At the rear of a motor's stator the end turns of eight coils need insulating from the steel, and their sixteen wire ends must meet 1.1 mm holes in a circuit board, 1.2 mm thick, that lies 6.5 mm behind the stator's face. For each pole, 45 degrees apart with a 7 mm neck, the 0.87 mm wire starts 18.75 mm out and 4.25 mm to one side of the centreline and finishes 23.2 mm out and 8.3 mm to the other; the turns between rise to 4 mm, and film liners, 0.25 mm thick, stand 0.5 mm out of the slots, whose backs lie 24.9 mm out, square to each pole. The board, an octagon 49.8 mm across flats with a 34.8 mm opening, also has four 1.6 mm locating holes, one at every second pole, 23.2 mm out and 8.3 mm to the start's side. Expect 130 °C, an octagonal room 51.6 mm across flats round a 33 mm hub, and 5,000 a year.

The hard part is getting sixteen wires into a board at once. A 0.87 mm wire in a 1.1 mm hole has 0.115 mm a side, so the piece that carries the coils should also place their ends. I mould it all in one, in glass-filled PA6 of V0 grade.

Each wire end gets a clip 1 mm wide at the top, directly under its hole. The clips for the starts are open down to the foot. Those for the finishes have a floor at 3.1 mm, where the wire crosses over from the last turn. The 0.6° draft narrows the starts' clips to 0.88 mm at the foot, which still takes the wire; from 0.89 mm at the top they would come down to 0.77 mm, 0.1 mm less than the wire. Under the board, 1 mm leaves the wire 0.065 mm a side, within the hole's 0.115 mm.

Arms 1.5 mm high cover the necks, and 1 mm guards rise to 6.5 mm. That clears the 4 mm of winding and makes a seat for the board. Four 1.5 mm posts guide the board on; heat then forms them into 2.4 mm heads, 0.6 mm high, which hold it. The corner block under each post reaches 0.07 mm further inward than the post; with its inner face 0.2 mm further out, the post would overhang it by 0.13 mm and catch in the mould. The guards start 0.7 mm up, clear of the liners, and tongues in the slots centre the piece.

The model, in build123d:

```python
"""Terminal insulator."""

import math
from build123d import *

SHEET, STATOR_SHEETS = 0.5, 106
STACK = SHEET * STATOR_SHEETS  # length of the stator's stack of steel sheets
POLES = 8
POLE_PITCH = 360 / POLES
YOKE = 24.9
NECK = 7
LINER_T = 0.25
LINER_PLAY = 0.02
FOOT_H, ARM_H, NECK_R = 0.7, 1.5, 0.75
GUARD_OUT, GUARD_IN, GUARD_WALL, GUARD_W, GUARD_DRAFT, GUARD_R = 25.2, 17.25, 1, 9.7, 0.6, 1.6
REAR_GUARD_H = 6.5
BLOCK, TONGUE, TONGUE_L, TONGUE_DRAFT = (22.89, 6.75), (23.5, 7.6), 2.5, 3  # inner corners of the block over each slot, and of its tongue in the slot; the block lies under the whole of its post
CLIP_W, CLIP_RIB, CLIP_REACH, CLIP_FLOOR = 1, 1, 0.4, 3.1  # clips that hold each coil's start and finish under their holes in the board
POST_D, POST_HEAD_D, POST_HEAD_H, POSTS = 1.5, 2.4, 0.6, 4
WIRE_D = 0.85
WIRE_PITCH = 0.9
WIRE_BEND = 1.5
LAYERS = ((0, 1, 2, 3, 4, 5), (5.5, 4.5, 3.5, 2.5, 1.5), (1, 2))  # where each turn lies, in pitches from the shoe
NESTED, CROSSED, CLIMB = WIRE_PITCH * math.sqrt(3) / 2, 1.8, 0.55  # from layer to layer: in the grooves, and in front, where the layers cross
COIL_INNER, COIL_SIDE, COIL_END = 18.75, 4.25, STACK / 2 + ARM_H + WIRE_D / 2
FINISH_X, FINISH_Y, FINISH_FROM, FINISH_TO = 23.2, 8.3, 3, 4.5  # the finish crosses to its clip between these two heights
WIRE_PROUD = 0.6
BOARD_T = 1.2
UP = (Align.CENTER, Align.CENTER, Align.MIN)


def tan(angle):
    return math.tan(math.radians(angle))


def polar(radius, angle):
    return radius * math.cos(math.radians(angle)), radius * math.sin(math.radians(angle))


def turned(point, angle):
    """A point (x, y, ...) turned about z."""
    c, s = polar(1, angle)
    return (point[0] * c - point[1] * s, point[0] * s + point[1] * c, *point[2:])


def outline(corners):
    """A face inside corners (x, y) or (x, y, radius)."""
    with BuildSketch(mode=Mode.PRIVATE) as sketch:
        with BuildLine():
            Polyline([c[:2] for c in corners], close=True)
        make_face()
        for radius in sorted({c[2] for c in corners if len(c) > 2}):
            spots = [c[:2] for c in corners if c[2:] == (radius,)]
            fillet([v for v in sketch.vertices() if any(math.dist((v.X, v.Y), s) < 1e-4 for s in spots)], radius)
    face = sketch.sketch.face()
    return face if face.normal_at().Z > 0 else -face


def octagon(apothem, radius=None):
    corners = [polar(apothem / math.cos(math.radians(POLE_PITCH / 2)), POLE_PITCH * (k + 0.5)) for k in range(POLES)]
    return outline([(*c, radius) if radius else c for c in corners])


def drafted(face, wide, narrow, angle):
    """A prism that has this face at the height wide, and narrows by a draft toward the height narrow."""
    prism = Solid.extrude_taper(face, (0, 0, abs(narrow - wide)), angle)
    return Pos(0, 0, wide) * (prism if narrow > wide else prism.mirror(Plane.XY))


def across_slot(side):
    """Corners beside the pole on +x, followed by their mirror images beside the next pole."""
    return side + [turned((x, -y, *rest), POLE_PITCH) for x, y, *rest in reversed(side) if abs(y - x * tan(POLE_PITCH / 2)) > 1e-6]


def slot_middle(x):
    return x, x * tan(POLE_PITCH / 2)


def corner_block(corner, back):
    """A face in the slot's outer corner, from an inner corner out to the distance back."""
    return outline(across_slot([corner, (back, corner[1]), slot_middle(back)]))


def insulator_body(height):
    """An arm on each pole and two guards that keep its end turns in, parted over the liners' cuffs; tongues in the slots centre and clock it."""
    with BuildPart(mode=Mode.PRIVATE) as pole:
        with BuildSketch(Plane.YZ.offset(GUARD_IN + GUARD_WALL / 3)) as arm:
            Rectangle(NECK, ARM_H, align=(Align.CENTER, Align.MIN))
            fillet(arm.vertices().group_by(Axis.Y)[-1], NECK_R)
        extrude(amount=GUARD_OUT - GUARD_IN - 2 * GUARD_WALL / 3)
        with BuildSketch(Plane.XY.offset(FOOT_H)), Locations((GUARD_IN + GUARD_WALL / 2, 0)):
            Rectangle(GUARD_WALL, GUARD_W)
        extrude(amount=height - FOOT_H, taper=GUARD_DRAFT)
    block = drafted(corner_block(BLOCK, GUARD_OUT - GUARD_WALL / 2), FOOT_H, height, GUARD_DRAFT)
    tongue = drafted(corner_block(TONGUE, YOKE - 2 * LINER_PLAY - LINER_T), FOOT_H, -TONGUE_L, TONGUE_DRAFT)
    with BuildPart(mode=Mode.PRIVATE) as body:
        add(drafted(octagon(GUARD_OUT, GUARD_R), FOOT_H, height, GUARD_DRAFT))
        add(drafted(octagon(GUARD_OUT - GUARD_WALL + (height - FOOT_H) * tan(GUARD_DRAFT)), height, FOOT_H, GUARD_DRAFT), mode=Mode.SUBTRACT)
        with PolarLocations(0, POLES):
            for feature in (pole.part, block, tongue):
                add(feature)
    return body.part


def wire_clip(wire, toward, floor):
    """The room of a clip round the wire's place, open toward an angle."""
    half, mouth = CLIP_W / 2, 2 * WIRE_D
    face = outline([(mouth, -half), (mouth, half), (-half, half, half / 2), (-half, -half, half / 2)])
    return Pos(*wire) * Rot(0, 0, toward) * drafted(face, REAR_GUARD_H, floor, GUARD_DRAFT)


def post_places():
    return [turned((FINISH_X, FINISH_Y), k * 360 / POSTS) for k in range(POSTS)]


def terminal_insulator_body():
    """The rear insulator, with a clip for each end of each coil, and the board's posts up to its rear face."""
    start, finish = coil_ends()
    last_turn = coil_corners()[-3][0]
    to_last_turn = math.degrees(math.atan2(last_turn.Y - finish[1], last_turn.X - finish[0]))
    back, front, half = GUARD_IN + GUARD_WALL / 2, COIL_INNER + CLIP_REACH, CLIP_W / 2 + CLIP_RIB
    ribs = drafted(outline([(back, COIL_SIDE - half), (front, COIL_SIDE - half), (front, COIL_SIDE + half), (back, COIL_SIDE + half)]), FOOT_H, REAR_GUARD_H, GUARD_DRAFT)
    ribs -= wire_clip(start, 0, FOOT_H)
    with BuildPart(mode=Mode.PRIVATE) as body:
        add(insulator_body(REAR_GUARD_H))
        with PolarLocations(0, POLES):
            add(ribs)
            add(wire_clip(finish, to_last_turn, CLIP_FLOOR), mode=Mode.SUBTRACT)
        with Locations((0, 0, REAR_GUARD_H)), Locations(*post_places()):
            Cylinder(POST_D / 2, BOARD_T, align=UP)
    return body.part


def coil_corners():
    """The wire's way round the pole on +x as (corner, bend radius), from its start to its finish; z = 0 is the middle of the stack.
    At the rear each turn runs straight across; in front it moves on to the next one's place."""
    def corner(layer, row, side, z):
        return (COIL_INNER + row * WIRE_PITCH, side * (COIL_SIDE + layer * NESTED), z), WIRE_BEND + layer * NESTED

    places = [(layer, row) for layer, rows in enumerate(LAYERS) for row in rows]
    tail = STACK / 2 + REAR_GUARD_H + BOARD_T + WIRE_PROUD
    corners = [corner(*places[0], 1, tail)]
    for here, there in zip(places, places[1:]):
        front, rear = -COIL_END - here[0] * CROSSED, COIL_END + there[0] * NESTED
        leaves, arrives = (CLIMB, WIRE_PITCH) if there[0] > here[0] else (0, 0)
        corners += [corner(*here, 1, front - leaves), corner(*there, -1, front - arrives)]
        if there != places[-1]:
            corners += [corner(*there, -1, rear), corner(*there, 1, rear)]
    corners.append((corner(*places[-1], -1, STACK / 2 + FINISH_FROM)[0], WIRE_BEND))
    corners += [((FINISH_X, -FINISH_Y, z), WIRE_BEND) for z in (STACK / 2 + FINISH_TO, tail)]
    return [(Vector(p), r) for p, r in corners]


def coil_ends():
    """Where start and finish of the coil on +x pass the board."""
    corners = coil_corners()
    return [(p.X, p.Y) for p, _ in (corners[0], corners[-1])]


# At the rear of the stack; its posts are heat-staked over the board
with BuildPart() as insulator:
    add(terminal_insulator_body())
    with Locations((0, 0, REAR_GUARD_H + BOARD_T)), Locations(*post_places()):
        Cylinder(POST_HEAD_D / 2, POST_HEAD_H, align=UP)

result = insulator.part
```
